Behind a robot's sloping face, one piece must hold a touch panel in place and carry the computer. Sizes in mm from the panel's centre: x to the robot's left, y down the slope, z inward from the glass front.

- Panel: 165 × 100 × 6.5, picture 154 × 86. Press only on its border, through pads 2 thick when fitted.
- Its driver board covers x -70 to -16, y -36 to 14, up to z 16.5.
- Head: posts with 2.3 pilot holes at (±45, 56), ending at z 8.5. Hooks at x ±45 open at y -54; their slots are 10.6 wide, z 8 to 11.5, and end at y -58.5.
- Computer: 55 g, M2.5 holes at x 12 and 70, y -30.5 and 18.5, on standoffs 10 long.
- A driver reaches only the lower edge.
- Make one.

The driver board stands up behind the panel, inside its border, so I make an open frame: 169 × 104 outside, 151 × 86 inside and 3 thick. Its border lies over the panel's border and backs the pads there.

Two tongues, 10 wide with bevelled tips, slide 4 into the hooks at the top. Two tabs at the bottom take tapping screws through 3.3 holes, where the driver can reach.

The computer's holes fall inside the opening, clear of the driver board. Two bars, 9 wide and 5 deep, cross the frame beneath them. Each hole is counterbored from the panel side, so the standoff screws' heads are sunk and 2 mm of nylon is clamped.

For one piece with raised bars and sunk seats, sintered PA12 needs no set-up. It prints on edge, and if it comes out slightly bowed the foam pads take that up.

The part in CadQuery (millimetres):

```python
"""Screen retainer. A frame whose foam pads press only on the panel's border; two bars carry the computer.

x and y count from the panel's centre. z = 0 is the frame's face toward the panel, 8.5 inward from the glass front.
"""

import cadquery as cq

SCREEN = (165, 100, 6.5)  # 7 inch panel
RETAINER_T, RETAINER_BOSS = 3, 6
RETAINER_XS, RETAINER_Y, HOOK_DEPTH = (-45, 45), 56, 4  # two hooks above the screen and two screws below it
RETAINER_SCREWS = [(x, RETAINER_Y) for x in RETAINER_XS]
COMPUTER_AT = (31, -6)
COMPUTER_HOLES = [(x, y) for x in (-39, 19) for y in (-24.5, 24.5)]  # Raspberry Pi pattern, 58 x 49
CLEAR = 3.3


def rounds(spots, d, height):
    """Cylinders at the spots, from z = 0 up."""
    return cq.Workplane("XY").pushPoints(spots).circle(d / 2).extrude(height)


def rounded(size, radius, at=(0, 0)):
    return (
        cq.Workplane("XY", origin=(*at, 0))
        .rect(*size)
        .extrude(RETAINER_T)
        .edges("|Z")
        .fillet(radius)
    )


COMPUTER_SPOTS = [(COMPUTER_AT[0] - x, COMPUTER_AT[1] - y) for x, y in COMPUTER_HOLES]

frame = rounded((SCREEN[0] + 4, SCREEN[1] + 4), 4)
for x, y in RETAINER_SCREWS:
    tip, root = -y - HOOK_DEPTH / 2, -SCREEN[1] / 2
    hook = (
        cq.Workplane("YZ", origin=(x - 5, 0, 0))
        .polyline([(root, 0), (root, RETAINER_T), (tip + 1.5, RETAINER_T), (tip, RETAINER_T - 1.2), (tip, 0)])
        .close()
        .extrude(10)
    )
    frame = frame.union(rounded((10, 16), 4, (x, y - 3))).union(hook)
frame = frame.cut(rounded((SCREEN[0] - 14, SCREEN[1] - 14), 6))

for x in sorted({x for x, _ in COMPUTER_SPOTS}):
    bar = cq.Workplane("XY", origin=(x, 0, 1)).rect(9, SCREEN[1] - 4).extrude(RETAINER_BOSS - 1)
    frame = frame.union(bar)

result = (
    frame.cut(rounds(RETAINER_SCREWS, CLEAR, RETAINER_T))
    .cut(rounds(COMPUTER_SPOTS, 2.8, RETAINER_BOSS))
    .cut(rounds(COMPUTER_SPOTS, 5.6, RETAINER_BOSS - 2))
)
```
